- 300,000 a year, each holding the free end of a PCIe card in a server. Worked by finger, 20 N at most, no tools; must stay captive.
- Datum, mm: post centre, x toward the card, y along its edge; deck top z 24.
- Post: T-groove x 1.1–3.5, 15.6 wide, mouth 10.6; lips end x 5.6; top z 56.5. Window through its web: y ±5.4, top z 54. A twin works behind, turned half round.
- Catch wall: near face y 16.25, top z 57.8; window x 1.9–6.3, top z 51. A rib, x ±1.1, top z 56.5, ties it to the post.
- Post, catch wall and rib are sized at the deck, their windows at the top. Their upright faces draw in by 0.55° going up, so the groove and its mouth widen.
- Card: 1.57 thick, underside z 44.3; edge x 18.75 plugged in, 10.75 before. Bare within 2 mm of y 0. Rolling it in takes 8 mm of free height above it at the ledge.
- Ledge under the card from x 18.75, spreading to 13.75 at the deck.
- The card pushes 15 N upward or toward the post.
- Lid at z 66 when shut; air 50 °C; V-0.

A straight slide suits the groove: raised 12 mm, the nose clears the unplugged card by 12 mm at the ledge and by 5.7 mm at its edge. The stem is 2.1 × 15.3 mm at its foot, with 0.15 mm of play a side, and lands on the deck when shut.

A rib 2.8 mm wide at the stem forms the nose, narrow enough for the bare strip. It reaches 3.8 mm over the plugged card, and its shoulder drops behind the edge to stop the card backing out. Below the nose the lock keeps to x 10, clear of the unplugged card.

The spring arm is part of the piece, 2.9 mm thick at the root and 2.5 mm near the top. Its 1.1 mm tooth snaps into the catch wall. Pinching the tab toward the pad frees it, and the pad stops the tab after 2.8 mm, so the arm cannot be overbent. A tongue in the stem hooks into the post's window and ends the stroke.

I mould it in PC-ABS V0, parted through the stem, with one side core for the slot in the tab.

CAD program (CadQuery, mm):

```python
"""Card lock. Drawn pressed down, about its tower's centre. The pad closes it; pushing the tab toward the pad frees it, and the same grip lifts it."""

from math import radians, tan
import cadquery as cq

TOP = 64
DECK = 24
DRAFT = 0.55
ROOF_DRAFT = 1
FAR = 300
EDGE_R = 1
CARD, CARD_END, CARD_PLAY, CARD_SLOT, CARD_PITCH = 111.15, 98.4, 0.4, 1.8, 20.32
LOCK_GRIP = 4
LEAD_IN = 1
TOWER_TOP = 56.5
TOWER_X, POST_Y, POST, MOUTH_Y = 5.6, 10, 2.2, 5.3
WINDOW_TOP = 54
HEAD_X, HEAD_Y, HEAD_Z, HEAD_R = (0.6, 13), (-8.5, 25), (58, 61.3), (1.5, 3)
TAB_Y, PINCH = 8.2, 2.8  # the slotted tab begins at TAB_Y, and stops on the pad after PINCH
SLOT, SLOT_END = 3.8, 21.5
STROKE, PLAY, STEM_PLAY, LATCH_PLAY = 12, 0.25, 0.15, 0.2
GROOVE, LOCK_X, NOSE = 2.4, 10, 2.8  # the lock's stem runs in a T-groove; its rib stays clear of an unplugged card's edge
ARM_Y, ARM, NECK = 16, (2.9, 2.5), 3.8  # the spring arm under the tab: outer face, thickness at root, top and neck
BAR, HEEL_CORE = 5.5, (3, 2)  # the bar that carries the arm round the tower's lip: its height, and the core in its heel
CATCH = 51
TOOTH = 1.1
TOOTH_WIDTH = 3.6
LAND = 1
TOOTH_RELIEF = 0.4  # the tooth rises as the arm bends back, so its shoulder falls toward its tip
STOP_Y, STOP, STOP_TOOTH, STOP_ROOT, STOP_TIP = (-5.1, -2.4), 1.8, 1.4, 2.5, 1.5  # a tongue in the stem snaps into the tower's window
NOSE_DROP = 1.5  # the nose drops behind the card's edge, past the ledge's top
LEDGE = DECK + CARD_PITCH
EDGE = TOWER_X + CARD - CARD_END + CARD_PLAY / 2  # the nose's shoulder, behind a seated card's edge
REACH, STEM_X, BAR_X, BAR_TOP = EDGE + LOCK_GRIP, (POST + GROOVE) / 2, TOWER_X + PLAY, DECK + BAR
KEEPER_Y, KEEPER_TOP, STOP_AT = ARM_Y + PLAY + POST / 2, HEAD_Z[0] - LATCH_PLAY, WINDOW_TOP - STROKE - LATCH_PLAY / 2


def lean(height, angle=DRAFT):
    return height * tan(radians(angle))


def level(z):
    return cq.Workplane("XY", origin=(0, 0, z))


def along(x):
    return cq.Workplane("YZ", origin=(x, 0, 0))


def across(y):
    return cq.Workplane("XZ", origin=(0, y, 0))


def panel(u0, u1, v0, v1):
    return [(u0, v0), (u1, v0), (u1, v1), (u0, v1)]


def prism(plane, outline, reach, taper=DRAFT):
    """An outline drawn out of its plane, narrowing by the taper."""
    return plane.polyline(outline).close().extrude(reach, taper=taper)


def head_slot():
    """The slot in a lock's tab, as the side core leaves it."""
    r, length = SLOT / 2, SLOT_END - SLOT / 2 - TAB_Y + 1
    return (
        cq.Workplane("XY", origin=(sum(HEAD_X) / 2, SLOT_END - r, HEAD_Z[0]))
        .moveTo(-r, -length)
        .lineTo(r, -length)
        .lineTo(r, 0)
        .threePointArc((0, r), (-r, 0))
        .close()
        .extrude(FAR)
    )


def heel_core():
    (width, height), middle = HEEL_CORE, DECK + BAR / 2
    outline = cq.Sketch().rect(width, height).vertices().fillet(0.5)
    return (
        cq.Workplane("YZ", origin=(0, width / 2, middle))
        .placeSketch(outline)
        .extrude(BAR_X + 1, taper=ROOF_DRAFT)
    )


def slab(outline, x0, x1):
    """A lock's outline, drawn both ways from its mould's parting."""
    return prism(along(STEM_X), outline, x0 - STEM_X).union(prism(along(STEM_X), outline, x1 - STEM_X))


def nose():
    """The rib of a lock's stem. It reaches over the card's edge, and drops a shoulder behind it."""
    foot, drop = LEDGE + CARD_SLOT, LEDGE - NOSE_DROP
    outline = [(0, DECK), (LOCK_X, DECK), (LOCK_X, drop - LOCK_GRIP), (LOCK_X + LOCK_GRIP, drop), (EDGE - LEAD_IN, drop), (EDGE, drop + LEAD_IN), (EDGE, foot),
               (REACH, foot), (REACH, foot + LOCK_GRIP), (HEAD_X[1], HEAD_Z[0]), (0, HEAD_Z[1])]
    rib = prism(along(STEM_X), panel(-NOSE / 2, NOSE / 2, 0, TOP), REACH)
    return rib.intersect(prism(across(NOSE), outline, 2 * NOSE, 0))


def spring_arm():
    """It stands on its root, so a card that lifts the lock bends it into the keeper. Raised, the lock rests on the tooth's ramp."""
    low, root = HEAD_Z[0], ARM_Y - ARM[0]
    top, bend = low + 1, BAR_TOP + EDGE_R
    flare = (NECK - 1) / (NECK - ARM[1])
    thinning = (ARM[0] - ARM[1]) / (low - NECK - bend)
    # The arm is a neck, a blade and a heel, which run into each other
    neck = [(ARM_Y, top), (ARM_Y - NECK, top), (ARM_Y - NECK, low - 1), (ARM_Y, low - 1 - NECK * flare)]
    blade = [(ARM_Y, DECK), (ARM_Y, top), (root + (top - bend) * thinning, top), (root + (DECK - bend) * thinning, DECK)]
    heel = [(ARM_Y, DECK), (ARM_Y, bend + ARM[0]), (root - EDGE_R, BAR_TOP), (root - EDGE_R, DECK)]
    face, shoulder, rest = KEEPER_Y - POST / 2 + lean(KEEPER_TOP - DECK), CATCH - LATCH_PLAY, KEEPER_TOP - STROKE
    tip = shoulder - TOOTH_RELIEF
    tooth = [(ARM_Y - 1, shoulder), (face, shoulder), (face + TOOTH, tip), (face + TOOTH, tip - LAND), (face, rest), (ARM_Y - 1, rest - NECK)]
    inner = POST / 2 + PLAY
    return (
        slab(blade, inner, LOCK_X)
        .union(slab(neck, inner, LOCK_X))
        .union(slab(heel, inner, LOCK_X))
        .union(prism(along(STEM_X), tooth, TOOTH_WIDTH))
        .union(prism(along(BAR_X), panel(0, ARM_Y - 1, DECK, BAR_TOP), LOCK_X - BAR_X))
        .union(prism(along(STEM_X), panel(0, MOUTH_Y - STEM_PLAY, DECK, BAR_TOP), BAR_X + 1 - STEM_X, 0))
    )


def stop_tongue():
    """Its tooth meets the top of the tower's window at the end of the stroke, whatever the tab does."""
    back, tip = POST / 2 + STEM_PLAY, STOP_AT + STOP_TIP
    outline = [(back, DECK + 1), (back + STOP, DECK + 1), (back + STOP, tip), (back, tip), (back, STOP_AT),
               (back - STOP_TOOTH, STOP_AT), (back - STOP_TOOTH, STOP_AT - LAND), (back, STOP_AT - LAND - 2 * STOP_TOOTH)]
    return prism(across(STOP_Y[1]), outline, STOP_Y[1] - STOP_Y[0], 0)


grown = lean(HEAD_Z[0] - DECK) - STEM_PLAY
stem_x, stem_y = GROOVE / 2 + grown, POST_Y - POST + grown
lock = slab(panel(*HEAD_Y, *HEAD_Z), *HEAD_X)
for side, radius in zip(("<X", ">X"), HEAD_R):
    lock = lock.faces(side).edges("<Y or >Y").fillet(radius)
lock = lock.union(prism(level(HEAD_Z[0] + 1), panel(STEM_X - stem_x, STEM_X + stem_x, -stem_y, stem_y), DECK - HEAD_Z[0] - 1))

# Gap between pad and tab, room for the tongue, and the notch through which the mould reaches the bar
wide = lean(REACH)  # the gap widens both ways from the parting
gap = panel(TAB_Y - PINCH - wide, TAB_Y + wide, TOWER_TOP - wide, TOP + wide)
lock = (
    lock.cut(prism(along(STEM_X - REACH), gap, REACH))
    .cut(prism(along(STEM_X + REACH), gap, -REACH))
    .cut(prism(along(0), panel(STOP_Y[0] - 1, -NOSE / 2, DECK + STOP_ROOT, STOP_AT + STOP_TIP + 1), TOWER_X, 0))
    .cut(prism(along(0), panel(MOUTH_Y - STEM_PLAY, POST_Y, DECK, BAR_TOP + 1), TOWER_X, 0))
    .union(nose())
    .union(spring_arm())
    .union(stop_tongue())
    .cut(head_slot())
    .cut(heel_core())
)

result = lock
```
